Water thrown up in the engine bay should not reach the front seal of an idler pulley's bearing. Design a fixed cover for it, 100,000 a year.

Datum is the bearing's front face. The inner ring stands still, with a 17 mm bore, its edge rounded by 0.6 mm, and 24.4 mm outside; the cover is clamped to it by an M10 bolt with a 22.3 mm flange and about 29 kN. The bolt's hexagon is 15 mm across flats and must take a socket. The seal lies 0.4 mm behind the datum. The outer ring turns from 34 mm diameter outward, and with it the pulley's hub, whose front end is 44 mm across and 4 mm in front of the datum. The hub is hollow, 40.4 mm across inside, with a lip over the outer ring that reaches in to 37 mm diameter and stands 1.5 mm in front of the datum. Outside the hub, the pulley's ribs stay behind 1.7 mm up to 48 mm diameter. The cover should overlap the hub without touching it.

The cover is a dished cap drawn from 0.8 mm DC01 sheet and zinc plated, with open walls and rounded bends so that it draws easily.

Its flat floor sits on the inner ring and is about 29 mm across, which gives the bolt's flange and a socket room. From there it rises as a cone, clear of everything that turns, to a height of 6.4 mm. The top passes 1.6 mm in front of the hub.

At 47.5 mm across, the edge turns back as a skirt that ends 3.2 mm in front of the datum. It therefore overlaps the hub by 0.8 mm, with about 0.9 mm of air all round, and stays more than 1 mm off the ribs. Water has to turn back on itself to get in.

Under the bolt's flange the sheet carries 29 kN on about 130 mm², or 220 MPa. That is near the yield of soft sheet, so settling of the joint is to be tested.

The model, in FreeCAD:

```python
"""Dust shield."""

import math

import FreeCAD as App
import Part
from FreeCAD import Vector

SHIELD_D, SHIELD_T, SHIELD_H, SKIRT_H = 47.5, 0.8, 6.4, 3.2
SHIELD_FLOOR_D, SHIELD_MOUTH_D = 29, 38
BOLT_HOLE = 10.5
BEND_R = 1.4  # at the middle of the sheet


def shield_outline():
    """Corners (r, z, radius) of the shield's section, upper side first."""
    foot, mouth = SHIELD_FLOOR_D / 2 + 0.5, SHIELD_MOUTH_D / 2 + 0.1
    slope = math.atan2(SHIELD_H - SHIELD_T, mouth - foot)
    m = SHIELD_T / 2 * math.tan(slope / 2)
    inner, outer = BEND_R - SHIELD_T / 2, BEND_R + SHIELD_T / 2
    hole, skirt, rim = BOLT_HOLE / 2, SHIELD_D / 2, SHIELD_H - SKIRT_H
    return [
        (hole, SHIELD_T, 0),
        (foot - m, SHIELD_T, inner),
        (mouth - m, SHIELD_H, outer),
        (skirt, SHIELD_H, outer),
        (skirt, rim, 0),
        (skirt - SHIELD_T, rim, 0),
        (skirt - SHIELD_T, SHIELD_H - SHIELD_T, inner),
        (mouth + m, SHIELD_H - SHIELD_T, inner),
        (foot + m, 0, outer),
        (hole, 0, 0),
    ]


corners = shield_outline()
points = [Vector(r, 0, z) for r, z, radius in corners]
edges = []
last = points[0]
for i in range(1, len(corners)):
    point, radius = points[i], corners[i][2]
    start = end = point
    if radius:
        back = (points[i - 1] - point).normalize()
        ahead = (points[i + 1] - point).normalize()
        half = back.getAngle(ahead) / 2
        setback = radius / math.tan(half)
        start, end = point + back * setback, point + ahead * setback
        inward = (back + ahead).normalize()
        middle = point + inward * (radius / math.sin(half) - radius)
    edges.append(Part.LineSegment(last, start).toShape())
    if radius:
        edges.append(Part.Arc(start, middle, end).toShape())
    last = end
edges.append(Part.LineSegment(last, points[0]).toShape())
section = Part.Face(Part.Wire(edges))

result = section.revolve(Vector(0, 0, 0), Vector(0, 0, 1), 360)
Part.show(result)
```
